Hold down the outer ring of a small crossed-roller bearing on a robot's lift carriage. The ring is Ø21 outside and about Ø17 inside, and stands 0.05 mm proud of a round steel nose, Ø31, that can be threaded.

A nut of Ø13.5 turns in the middle, on the bearing's inner ring. When the robot presses a part home, the tool shaft pushes the bearing up against this piece with 190 N.

Just above is the robot's cap: in the worst overrun at the top only 1.7 mm is free over the ring, screw heads included. Some grease is about. Yearly quantity 400.

With 1.7 mm of room this can only be a flat ring, so I have it laser-cut from 0.8 mm stainless 304 and tumbled. It needs no plating against rust.

Its outside follows the Ø31 nose. The 17.5 mm hole covers almost the whole face of the outer ring, yet leaves 2 mm all round the turning nut.

Four M2 screws on Ø25.6 hold it. They sit outside the bearing's seat, with 1.1 mm between hole and seat, and their ultra-low heads add 0.5 mm, which makes 1.3 mm in all. Because the bearing stands proud, the screws draw the plate down on the ring and not on the nose.

Pressing puts 190 / 4 = 47.5 N on each screw. With a lever of 2.3 mm from the ring's edge and about 16 mm of plate per screw, thrust alone bends the plate at roughly 60 MPa.

The part in FreeCAD (millimetres):

```python
"""Bearing retainer."""

import math

import FreeCAD as App
import Part
from FreeCAD import Vector

CLEAR = {2: 2.4, 2.5: 2.9, 3: 3.4, 4: 4.5, 5: 5.5}


def polar(radius, angle, x=0):
    return x + radius * math.cos(math.radians(angle)), radius * math.sin(math.radians(angle))


def bolt_circle(diameter, count, first=0, x=0):
    return [polar(diameter / 2, first + 360 * k / count, x) for k in range(count)]


TOP_LIP = 17.5
NOSE_R = 15.5
RETAINER_T = 0.8
RETAINER_BOLTS = bolt_circle(25.6, 4, 45)


retainer = Part.makeCylinder(NOSE_R, RETAINER_T)
retainer = retainer.cut(Part.makeCylinder(TOP_LIP / 2, RETAINER_T))
for x, y in RETAINER_BOLTS:
    retainer = retainer.cut(Part.makeCylinder(CLEAR[2] / 2, RETAINER_T, Vector(x, y, 0)))

result = retainer
Part.show(result)
```
